An underwater vehicle drags its tether from an anchorage at the tail, so that the connector never feels the pull.
- Joins a horizontal stainless 316 tube, 22.2 mm outside with a 1.6 mm wall, that runs across the tail. The tube's centre is the datum.
- Hangs below the tube and takes a shackle with a 10 mm pin, parallel to the tube. The shackle's ears are 20 mm across and must swing clear of the tube.
- Load: 1,400 N, pulling straight aft at the pin.
- Permanent attachment; sea and fresh water, with knocks on deck.
- 12 a year.

The pull is sideways to a hanging eye, so bending at its root sizes it. I cut it from 4.76 mm 316 plate by laser and weld it to the tube, which is the same steel. The hole is 11 mm, 30 mm below the tube's centre. That leaves about 9 mm between the shackle's ears and the tube.

The lower end is a 26 mm round, with 7.5 mm of metal on each side of the hole. Above it the plate narrows to about 20.6 mm where it meets the tube. There the bending stress is 1,400 × 18.9 / (4.76 × 20.6² / 6) = 79 MPa, against a yield of about 205. The top is cut to the tube's round and reaches up both sides, which gives some 22 mm of weld on each face.

CAD program (CadQuery, mm):

```python
"""Tether eye. Hangs under the tube across the tail. The origin is on the tube's centre line, in one face of the plate; Y points up and Z along the tube."""

from math import atan2, cos, sin, tan
import cadquery as cq

TUBE_D = 22.225
TUBE_R = TUBE_D / 2
PLATE_T = 4.76
TETHER_EYE_DROP, TETHER_EYE_D, TETHER_HOLE_D = 30, 26, 11  # takes the shackle of the tether's strain relief

neck, r = TUBE_R - 2, TETHER_EYE_D / 2

# the sides lean in to the neck, from shoulders rounded about (0, shoulder)
lean = atan2(r - neck, TETHER_EYE_DROP - 6 - TUBE_R / 2)
shoulder = -TETHER_EYE_DROP + 6 - r * tan(lean / 2)
mid_x, mid_y = r * cos(lean / 2), shoulder + r * sin(lean / 2)
end_x, end_y = r * cos(lean), shoulder + r * sin(lean)

eye = (
    cq.Workplane("XY")
    .moveTo(neck, -TUBE_R / 2)
    .lineTo(end_x, end_y)
    .threePointArc((mid_x, mid_y), (r, shoulder))
    .lineTo(r, -TETHER_EYE_DROP)
    .threePointArc((0, -TETHER_EYE_DROP - r), (-r, -TETHER_EYE_DROP))
    .lineTo(-r, shoulder)
    .threePointArc((-mid_x, mid_y), (-end_x, end_y))
    .lineTo(-neck, -TUBE_R / 2)
    .close()
    .extrude(PLATE_T)
)

tube = cq.Workplane("XY").circle(TUBE_R + 0.04).extrude(PLATE_T)
hole = cq.Workplane("XY").center(0, -TETHER_EYE_DROP).circle(TETHER_HOLE_D / 2).extrude(PLATE_T)

result = eye.cut(tube).cut(hole)
```
